This part holds a bought spring plunger that clicks into a catch whenever our lifting column is centred behind a bath. The plunger is an M12 threaded body 30 mm long, with a hexagon socket in its lower end and an 8 mm ball on top. It has to be set to height on the finished machine and then stay there.

The part sits on the front of a vertical plate, 12 mm thick. The plunger stands upright, its axis 14 mm ahead of the plate's face. Set right, the ball's centre is 2.2 mm below the underside of the catch, and nothing but the ball may touch the catch. Expect 35 N along the plunger and about 50 N sideways at the ball. The front stays accessible to a key; the air is damp. Thirty a year.

The plunger's own M12 thread gives the height adjustment, so the part is a block with that thread right through it. It is 24 mm high, which grips most of the 30 mm body and leaves the socket free below. With the ball at its height, the block's top is 3 mm under the catch.

The axis must be 14 mm off the plate, and a depth of 28 mm puts it in the middle. An M8 set screw from the front locks the plunger. The wall there is 8 mm thick, enough for a screw 8 mm long to lie flush.

Two M6 threads in the back, 34 mm apart, take screws through the plate, so no heads stand in front. Each has 8 mm of metal between it and the plunger's thread. The block is 52 mm wide, sawn from aluminium bar, drilled, tapped and anodised.

The part in build123d (millimetres):

```python
"""Detent block."""

import math
from functools import cache
from build123d import *

RIGHT = (1, 0, 0)
BACK = (0, 1, 0)
UP = (0, 0, 1)
DOWN = (0, 0, -1)
SIDES = (-1, 1)
ON_FACE = (Align.CENTER, Align.CENTER, Align.MIN)
PITCH = {3: 0.5, 4: 0.7, 5: 0.8, 6: 1, 8: 1.25, 10: 1.5, 12: 1.75}
TAP_DRILL = {3: 2.5, 4: 3.3, 5: 4.2, 6: 5, 8: 6.8, 10: 8.5, 12: 10.2}
DETENT_BLOCK = (52, 24, 28)
DETENT_SCREW_X = 17
DETENT_SCREW_DEPTH = 15


def at(x, y, z, way=UP, across=None):
    """A place whose z points along way, and whose x along across."""
    return Location(Plane((x, y, z), x_dir=across or (BACK if way[0] else RIGHT), z_dir=way))


def holes(places, d, depth=None):
    with Locations(*places):
        Hole(d / 2, depth)


def drilled(places, d, depth):
    """Blind holes that end in the drill's point."""
    tip = d / 2 / math.tan(math.radians(59))
    with Locations(*places):
        add(turned([(0, 0), (d / 2, 0), (d / 2, -depth), (0, -depth - tip)]), mode=Mode.SUBTRACT)


def tapped(places, d, depth):
    """Blind threads, drilled three pitches deeper."""
    drilled(places, TAP_DRILL[d], depth + 3 * PITCH[d])
    holes(places, d, depth)


def turned(profile):
    """A solid of revolution about z through (radius, z) points."""
    return Solid.revolve(Face(Wire.make_polygon([(r, 0, z) for r, z in profile])), 360, Axis.Z)


@cache
def make_detent_block():
    """Origin in the middle of the face that lies on the plate; z points to the front and y up.
    The plunger is screwed to its height from below, and locked there by a set screw from the front."""
    w, h, t = DETENT_BLOCK
    with BuildPart() as p:
        Box(w, h, t, align=ON_FACE)
        holes([at(0, 0, t / 2, BACK)], 12)
        holes([Pos(0, 0, t)], 8, t / 2)
        tapped([at(s * DETENT_SCREW_X, 0, 0, DOWN) for s in SIDES], 6, DETENT_SCREW_DEPTH)
    return p.part


result = make_detent_block()
```
